The rotor of a 1.8° hybrid stepper motor is built from four toothed iron packs, each 7 mm long. Design the sheet they are made of.

- The stator bore is 17.14 mm, with teeth at a pitch of 7.2°. The rotor must run as close to it as grinding allows, but not under 0.05 mm a side.
- Packs are pressed on a 5.05 mm shaft seat and carry 0.0225 Nm each.
- Two press pins, 5.5 mm either side of the axis, run through the whole rotor and clock the packs.
- Ring magnets of 15 mm outside diameter lie against the packs.
- Packs on opposite sides of a magnet must stand half a tooth pitch apart, from one kind of sheet.
- The field in the iron changes at up to 5 kHz.
- 280,000 sheets a year.

At 280,000 a year a progressive die is the clear choice. The sheet is 0.5 mm M400-50A, which limits eddy currents but doesn't stop them at 5 kHz, and fourteen make a 7 mm pack. The strip's varnish bonds them.

Fifty grooves match the stator's 7.2° pitch. They are 0.66 mm wide and 0.5 mm deep with round bottoms, which leaves teeth about 0.41 mm wide at the rim. The groove bottoms lie at 8 mm radius, outside the 7.5 mm of the magnet, so the magnet backs solid iron.

The grooves are set 1.8° off the line through the two 1.2 mm pin holes. A pack that is turned over then has its teeth 1.8° to the other side, which is the half pitch of 3.6°. One die makes both kinds of pack.

The outside is ground to 17 mm for a 0.07 mm gap. The bore is sized to 5.02 mm, a 0.03 mm press on the shaft.

The part in CadQuery (millimetres):

```python
"""Rotor sheet."""

import cadquery as cq

SHEET = 0.5
TEETH = 50
TOOTH_PITCH = 360 / TEETH  # a full step is a quarter of it: 1.8 degrees
ROTOR_D = 17
GROOVE_W = 0.66
GROOVE_DEEP = 0.5
CORE_BORE = 5.02
JIG_HOLE = 1.2
JIG_R = 5.5
TOOTH_OFF = TOOTH_PITCH / 4  # from the jig holes, so that a pack that is turned over stands half a tooth on
JIG_HOLES = [(JIG_R, 0), (-JIG_R, 0)]

sheet = (
    cq.Workplane("XY")
    .circle(ROTOR_D / 2)
    .extrude(SHEET)
    .faces(">Z")
    .workplane(origin=(0, 0, 0))
    .polarArray(ROTOR_D / 2, TOOTH_OFF, 360, TEETH)
    .slot2D(2 * GROOVE_DEEP, GROOVE_W)
    .cutThruAll()
    .faces(">Z")
    .workplane(origin=(0, 0, 0))
    .hole(CORE_BORE)
    .faces(">Z")
    .workplane(origin=(0, 0, 0))
    .pushPoints(JIG_HOLES)
    .hole(JIG_HOLE)  # the press's two pins run through the whole rotor and clock its four packs
)

result = sheet
```
